In an underwater gripper, a gearmotor turns a lead screw whose bearing floats between rubber buffers. This part holds the motor and closes the buffer stack.

Datum: the rear end face of the gripper's neck, depths counted into it. The neck has an M28 x 1 thread 10 deep, then a bore of 26.9, and 26.0 from 12.7 on. The stack ends in a steel ring, 19 x 25.9, which must be held at a depth of 13.3 to give the rubber its squeeze. It pushes with up to 520 N, none of which may reach the motor. A 14 mm hub turns inside, up to a depth of 4.2.

The motor is 25 mm across, with a 7 mm pilot 2 high, two M3 threads 17 apart, and a 4 mm shaft 12 long whose tip belongs at a depth of 9. It gives 0.3 N m. A tube of 31.9 bore surrounds it all. The space is dry. 100 a year.

One depth matters here, 13.3 mm, and it should come right without measuring at assembly. A flange 30 mm across stops on the neck's end face, and the distance from flange to front edge is turned to 13.3 in one setting. Screwed home, the part gives the rubber its squeeze.

The front is a plain sleeve, 25.8 outside and 23.2 inside. Inside its chamfer it bears on the steel ring with 84 mm², so 520 N makes 6 MPa. That force returns through the M28 thread to the neck and passes the motor by.

The flange is 3 mm thick, which puts the motor's face 3 mm behind the neck and its shaft tip at 9. Inside, a 2.5 mm wall has a 7.05 hole for the pilot and two for M3 screws. Their heads end 1.7 mm short of the turning hub. The part is turned from 6061. A round flange would leave a spanner no hold, either to screw the part home or to get it out again for a new motor, so two flats are milled on it, 27 across: a 27 spanner passes over the 25 mm motor, and three quarters of the flange's seat remains. The thread goes in with a low-strength thread locker, for when the gripper closes, the motor's 0.3 N m works to unscrew the part. A spanner on the flats still breaks it loose.

CAD program (build123d, mm):

```python
"""Motor carrier. Holds the gearmotor. Screwed down to its flange with low-strength thread locker, it gives the buffers their squeeze.
The neck's end face lies at z = -138; depths into the neck run toward -z, and the motor lies toward +z."""

from collections import namedtuple
from build123d import *

HULL_D = 170
GRIP_FRONT = -163
GRIP_BEARING = -163
GRIP_MOTOR = -135
GRIP_MOTOR_SCREW_R = 8.5
BUFFER_T = 3
BUFFER_SQUEEZE = 0.3
SHIM_T = 0.5
CLEARANCE = {2: 2.4, 2.5: 2.9, 3: 3.4, 4: 4.5, 5: 5.5, 6: 6.6, 8: 8.5}
BEARINGS = {"608": (8, 12.5, 22, 7), "688": (8, 10.6, 16, 5), "6000": (10, 15.1, 26, 8)}  # bore, inner ring, outside, width
SPIGOT_LONG = 25
DOWN = Vector(0, 0, -1)
ON_BASE = (Align.CENTER, Align.CENTER, Align.MIN)
Round = namedtuple("Round", "profile grooves bore_grooves threads", defaults=((), (), ()))
Drill = namedtuple("Drill", "at along d depth tap thread pitch sink ream", defaults=(None,) * 5)


def contour(*points):
    """A closed half section from (diameter, z) corners; a third number chamfers that corner. Gives (radius, z)."""
    out, flat = [], [Vector(p[0] / 2, p[1]) for p in points]
    for k, p in enumerate(points):
        neighbours = (flat[k - 1], flat[(k + 1) % len(flat)])
        out += [flat[k] + (n - flat[k]).normalized() * p[2] for n in neighbours] if len(p) > 2 else [flat[k]]
    return [(v.X, v.Y) for v in out]


def thread(male, d, pitch, start, end):
    return {"male": male, "d": d, "pitch": pitch, "from": [0, 0, start], "to": [0, 0, end]}


def plain(at, along, d, depth, sink=None, ream=None):
    return Drill(Vector(at), Vector(along), d, depth, sink=sink, ream=ream)


def spin(profile, mode=Mode.ADD):
    with BuildSketch(Plane.XZ) as section:
        with BuildLine():
            Polyline(*profile, close=True)
        make_face()
    revolve(section.sketch, Axis.Z, mode=mode)


def disc(d, start, end, mode=Mode.ADD):
    with Locations((0, 0, min(start, end))):
        Cylinder(d / 2, abs(end - start), align=ON_BASE, mode=mode)


def turn(shape):
    """Revolves a Round and cuts its grooves, which are (z, width, root diameter)."""
    spin(shape.profile)
    for z, width, root in shape.grooves:
        spin(contour((root, z), (2 * HULL_D, z), (2 * HULL_D, z + width), (root, z + width)), Mode.SUBTRACT)
    for z, width, root in shape.bore_grooves:
        disc(root, z, z + width, Mode.SUBTRACT)


def drill(holes):
    """Drilled holes with their points; threads stand at the major diameter."""
    for h in holes:
        d, mouth = h.ream or h.d, h.sink or h.tap or h.ream or h.d
        steps = [(h.tap, h.thread), (d, h.thread)] if h.tap else [(h.sink, 0), (d, (h.sink - d) / 2)] if h.sink else []
        with BuildSketch(Plane.XZ) as section:
            with BuildLine():
                Polyline(*contour((0, -1), (mouth, -1), *steps, (d, h.depth), (0, h.depth + 0.3 * d)), close=True)
            make_face()
        place = Plane(h.at, z_dir=h.along)
        revolve(place * section.sketch, Axis(h.at, h.along), mode=Mode.SUBTRACT)


BEARING_BACK, BUFFER_GAP = GRIP_BEARING + BEARINGS["6000"][3], BUFFER_T - BUFFER_SQUEEZE
BUFFERS = [GRIP_BEARING - SHIM_T - BUFFER_GAP, BEARING_BACK + SHIM_T]
SHIMS = [GRIP_BEARING - SHIM_T, BEARING_BACK, BUFFERS[1] + BUFFER_GAP]
CARRIER_FRONT = SHIMS[2] + SHIM_T
CARRIER_FLANGE = GRIP_FRONT + SPIGOT_LONG
CARRIER_WALL = GRIP_MOTOR - 2.5
CARRIER_FLATS = 27  # across the flange; the spanner passes over the motor
MOTOR_CARRIER = Round(
    contour((25.8, CARRIER_FRONT, 0.2), (25.8, CARRIER_FLANGE - 8.5), (28, CARRIER_FLANGE - 8.5, 0.7), (28, CARRIER_FLANGE), (30, CARRIER_FLANGE), (30, GRIP_MOTOR, 0.5), (7.05, GRIP_MOTOR, 0.3), (7.05, CARRIER_WALL),
            (23.2, CARRIER_WALL), (23.2, CARRIER_FRONT)),
    [(CARRIER_FLANGE - 2, 2, 26.5)], threads=[thread(True, 28, 1, CARRIER_FLANGE - 8.5, CARRIER_FLANGE - 2)])
GRIP_MOTOR_SCREWS = [Vector(0, s * GRIP_MOTOR_SCREW_R, CARRIER_WALL) for s in (-1, 1)]
CARRIER_HOLES = [plain((p.X, p.Y, GRIP_MOTOR), DOWN, CLEARANCE[3], 3) for p in GRIP_MOTOR_SCREWS]

with BuildPart() as part:
    turn(MOTOR_CARRIER)
    with Locations(*[(s * (CARRIER_FLATS + 10) / 2, 0, CARRIER_FLANGE) for s in (-1, 1)]):  # spanner flats
        Box(10, 30, 5, align=ON_BASE, mode=Mode.SUBTRACT)
    drill(CARRIER_HOLES)

result = part.part
```
